We need the bottom panel of a flat-pack blanket chest, 20,000 a year. It carries 600 N of bedding, evenly spread, and passes a 600 N sitter's weight from the walls to the feet.

Take the middle of its rear edge as datum. Four 15 mm walls stand on it, 960 mm long overall. The back wall's outer face is flush with the rear edge; the centrelines of back and front lie 7.5 and 372.5 mm forward, those of the ends 472.5 mm to either side. The long walls have 2.8 mm pilots in their lower edges at 125 and 375 mm either side. Each end wall has one 190 mm forward, and 6 mm dowel holes 94 and 286 mm forward.

Each foot is 88 x 40 mm with a 2.5 mm sole, and takes two 3.5 x 14 screws, evenly about its middle, 417 and 465 mm to the side, 26 or 374 mm forward. The panel may be up to 1100 x 450 mm. Customers own a screwdriver, and the chest should look like beech.

The contents hang between the long walls, so the span is 350 mm. In 15 mm board, 600 x 350 / 8 = 26,250 N·mm over 930 mm of length is only 0.75 MPa. I use beech-faced MDF, sawn square and bored. It is cut to 998 x 398 mm, so that 1 mm edging brings it to 1000 x 400. That leaves a 20 mm ledge at the front and ends, and none behind, where the back wall is flush.

Ten 4.5 mm holes, countersunk from below, pass 4 x 40 screws into the walls' pilots, with 25 mm of each screw in the wall. Four dowel holes in the upper face, 10.5 mm deep, locate the end walls before any screw goes in. The eight foot pilots are 2.5 mm across and 12.5 deep, so they stop 2.5 mm short of the inside face. The feet cover none of the wall screws, so either can be fitted first.

CAD program (CadQuery, mm):

```python
"""Base, drawn upside down: z = 0 is its underside, +y its rear.

The origin is the panel's middle, 200 mm forward of the edged rear edge.
"""

import cadquery as cq

LENGTH, DEPTH = 1000, 400  # lid and base
INSIDE_L, INSIDE = 930, 350  # length, and both depth and height
BOARD = 15
BAND = 1
FOOT_L = 88
FOOT_FROM_END = 15
FOOT_FROM_FRONT = 6
FOOT_W = 40
FOOT_PITCH = 48
BACK_Y = DEPTH / 2 - BOARD  # inner face; the back is flush with the base
MID_Y = BACK_Y - INSIDE / 2
PITCH = 32  # the cabinet maker's 32 mm hole system
DOWEL_D = 6
DOWEL_IN_FACE = 10
BASE_DOWELS = (-3 * PITCH, 3 * PITCH)  # along each end wall
BASE_SCREWS = (-375, -125, 125, 375)  # along each long wall
BASE_SCREW_D = 4
BASE_HOLE = 4.5
PILOT = 2.5
PILOT_DEPTH = 12.5
CORNER_X = (INSIDE_L + BOARD) / 2
FOOT_X = (LENGTH - FOOT_L - 2 * FOOT_FROM_END) / 2
FOOT_Y = (DEPTH - FOOT_W - 2 * FOOT_FROM_FRONT) / 2
FEET = [(x, y) for x in (-FOOT_X, FOOT_X) for y in (-FOOT_Y, FOOT_Y)]
FOOT_SCREWS = [(fx + x * FOOT_PITCH / 2, fy) for fx, fy in FEET for x in (-1, 1)]
BASE_HOLES = [(x, MID_Y + y * (INSIDE + BOARD) / 2) for y in (-1, 1) for x in BASE_SCREWS]
BASE_HOLES += [(x, MID_Y) for x in (-CORNER_X, CORNER_X)]
BASE_PINS = [(x, MID_Y + y) for x in (CORNER_X, -CORNER_X) for y in BASE_DOWELS]

base = (
    cq.Workplane("XY")
    .rect(LENGTH - 2 * BAND, DEPTH - 2 * BAND)
    .extrude(-BOARD)
    .pushPoints(BASE_HOLES)
    .cskHole(BASE_HOLE, 2 * BASE_SCREW_D, 90)
    .pushPoints(FOOT_SCREWS)
    .hole(PILOT, PILOT_DEPTH)
)

# dowel holes, from the upper face, which lies at z = -BOARD here
pins = (
    cq.Workplane("XY", origin=(0, 0, -BOARD))
    .pushPoints(BASE_PINS)
    .circle(DOWEL_D / 2)
    .extrude(DOWEL_IN_FACE + 0.5)
)

result = base.cut(pins)
```
